- Output pinion of a right-angle gear motor that turns one vertical axis of an X-ray stand. Two identical drives per stand, 600 pinions a year.
- Shaft: 25 mm, with an 8 x 7 key 36 mm long. Datum z = 0 is the shaft's shoulder; a circlip sits at z = 38.
- Mating gears: module 3, 25 mm wide. One has 140 teeth and lies at z = 11 to 36, the other 104 teeth at z = 12 to 37.
- The reduction must be at least 5:1 on the smaller gear.
- The drive goes in with its pinion fitted, through an 80 mm hole.
- Torque 140 N m, peaks of 213 N m, both ways. Frequent starts and stops, light grease.

A 5:1 reduction on 104 teeth allows 20 teeth at most, and I use all of them. The root circle is then 52.5 mm, which leaves 10.4 mm over the keyway. Sixteen teeth would leave only 4.4 mm and would be undercut. The 66 mm tip circle passes the 80 mm hole.

At peak torque the tooth force is 213 / 0.03 = 7.1 kN, and root bending about 7,100 / (25 x 3 x 0.32) = 295 MPa. The key presses its slot with 17 kN over 28 x 3 mm, or 203 MPa. Both ask for an alloy steel, so 42CrMo4, turned and hobbed, with the keyway cut through.

The flanks ask for more. At peak torque they press each other with about 190 x 2.5 x 0.87 x sqrt(7,100 / (25 x 60) x 6.2 / 5.2) = 980 MPa. Quenched and tempered, this steel bears some 770 MPa there for long; nitrided, about 1,000 MPa. Merely hobbed, the teeth would pit, so the pinion must be made from quenched and tempered bar and gas-nitrided after the keyway is cut.

The teeth run from z = 6 to 38 and cover both gears' positions, so one part serves both drives. A plain hub, 40 mm across, fills the 6 mm to the shoulder. Each tooth is cut 0.03 mm thin for backlash.

CAD program (FreeCAD, mm):

```python
"""Pinion. Here z runs the other way from the brief: z = 0 is the circlip's end, z = 38 the shaft's shoulder."""

import math
import FreeCAD as App
import Part
from FreeCAD import Vector

MODULE, BACKLASH = 3, 0.03  # taken off each tooth
PINION_TEETH = 20
PINION_WIDTH = 32
PINION_HUB = (40, 6)
DRIVE_SHAFT = 25
KEYWAY = 15.8


def polar(radius, degrees):
    return Vector(radius * math.cos(math.radians(degrees)), radius * math.sin(math.radians(degrees)), 0)


def tooth(module, teeth, angle):
    """The edges of one involute tooth and the gap after it, about that angle. The hob's root radius is left out"""
    pitch = module * teeth / 2
    base, tip, root = pitch * math.cos(math.radians(20)), pitch + module, pitch - 1.25 * module
    involute = lambda r: math.tan(math.acos(base / r)) - math.acos(base / r)
    half = lambda r: math.degrees((math.pi * module / 2 - BACKLASH) / (2 * pitch) + involute(pitch) - involute(max(r, base)))
    flank = (base, (base + tip) / 2, tip)
    rising = [polar(r, angle - half(r)) for r in flank]
    falling = [polar(r, angle + half(r)) for r in reversed(flank)]
    root_start = polar(root, angle - half(root))
    root_end = polar(root, angle + half(root))
    next_start = polar(root, angle + 360 / teeth - half(root))
    return [
        Part.LineSegment(root_start, rising[0]).toShape(),
        Part.Arc(*rising).toShape(),
        Part.LineSegment(rising[2], falling[0]).toShape(),
        Part.Arc(*falling).toShape(),
        Part.LineSegment(falling[2], root_end).toShape(),
        Part.LineSegment(root_end, next_start).toShape(),
    ]


def gear_face(module, teeth):
    return Part.Face(Part.Wire([edge for k in range(teeth) for edge in tooth(module, teeth, 360 * k / teeth)]))


PINION_LENGTH = PINION_WIDTH + PINION_HUB[1]


def keyed_bore(length):
    """Bore and keyway (DIN 6885, 8 x 7) for a drive's shaft."""
    return chamfered_bore(DRIVE_SHAFT + 0.02, length) + [Part.makeBox(KEYWAY, 8, length, Vector(0, -4, 0))]


def chamfered_bore(d, length):
    return [
        Part.makeCylinder(d / 2, length),
        Part.makeCone(d / 2 + 0.5, d / 2, 0.5),
        Part.makeCone(d / 2, d / 2 + 0.5, 0.5, Vector(0, 0, length - 0.5)),
    ]


gear = gear_face(MODULE, PINION_TEETH).extrude(Vector(0, 0, PINION_WIDTH))
gear = gear.fuse(Part.makeCylinder(PINION_HUB[0] / 2, PINION_LENGTH)).removeSplitter()
for tool in keyed_bore(PINION_LENGTH):
    gear = gear.cut(tool)

result = gear.removeSplitter()
Part.show(result)
```
